If someone forces a gripper's thumb open, a thin drive link would suffer. This part has to stop the thumb first.

Datum: the thumb's pivot, x forward, z up, in mm. The thumb's lever carries a 2 mm pin on a radius of 21.7. At full opening that pin stands at (−2.9, 21.5), and the part turns freely on it, between bosses 2.8 apart. Behind, a fixed keel has a channel 2.8 wide with a level slot across it at z 16.5. A second 2 mm pin, a grooved one held fast in this part, slides in that slot and must meet its front end, with the pin's centre at x −79.7, when the thumb is fully open. From closed to open it travels about 8.

Prying the thumb tip with 15 N, 36 from the pivot, puts about 25 N on the part. The keel is nylon, and the part must slide freely in it. Yearly need: ten.

The thumb's lever moves forward as it opens, so the stop works in tension and a slim flat bar is enough. Natural acetal slides well against the nylon keel. Laser cutting from 2 mm sheet needs no tooling, and the two eyes are reamed afterwards.

The centres are 77 mm apart, which puts the rear pin at the front end of its slot just as the thumb is fully open. The front eye is reamed to 2.05 mm, to turn on its pin. The rear one is 1.95 mm, so its pin is pressed in. Acetal slowly relaxes round a pressed pin, and then the pin's grooves keep it in place.

The bar is 3.2 mm high, with eyes 5 mm across. The weakest section is beside the front bore: (5 − 2.05) × 2 = 5.9 mm², where 25 N gives 4 MPa. At 2 mm thick it has 0.4 mm of play on each side in the channel and between the bosses.

The part in CadQuery (millimetres):

```python
"""Stop rod, lying flat: the rear eye is centred on the origin, the front eye lies along +x, and the thickness runs up from z = 0."""

import cadquery as cq

PRESS = 0.05  # the rear bore is this much smaller than its pin
DOWEL_D = 2
PIN_SEAT = DOWEL_D - PRESS
LINK_BORE = 2.05
STOP_ROD_L = 77
STOP_ROD_H = 3.2
STOP_ROD_T = 2
STOP_ROD_EYE_R = 2.5
length = STOP_ROD_L
width = STOP_ROD_H
thickness = STOP_ROD_T
eye_r = STOP_ROD_EYE_R
bores = (PIN_SEAT, LINK_BORE)

part = cq.Workplane("XY").box(length, width, thickness, centered=(False, True, False))
for x, d in zip((0, length), bores):
    eye = cq.Workplane("XY", origin=(x, 0, 0))
    part = part.union(eye.circle(eye_r).extrude(thickness))
    part = part.cut(eye.circle(d / 2).extrude(thickness))

result = part
```
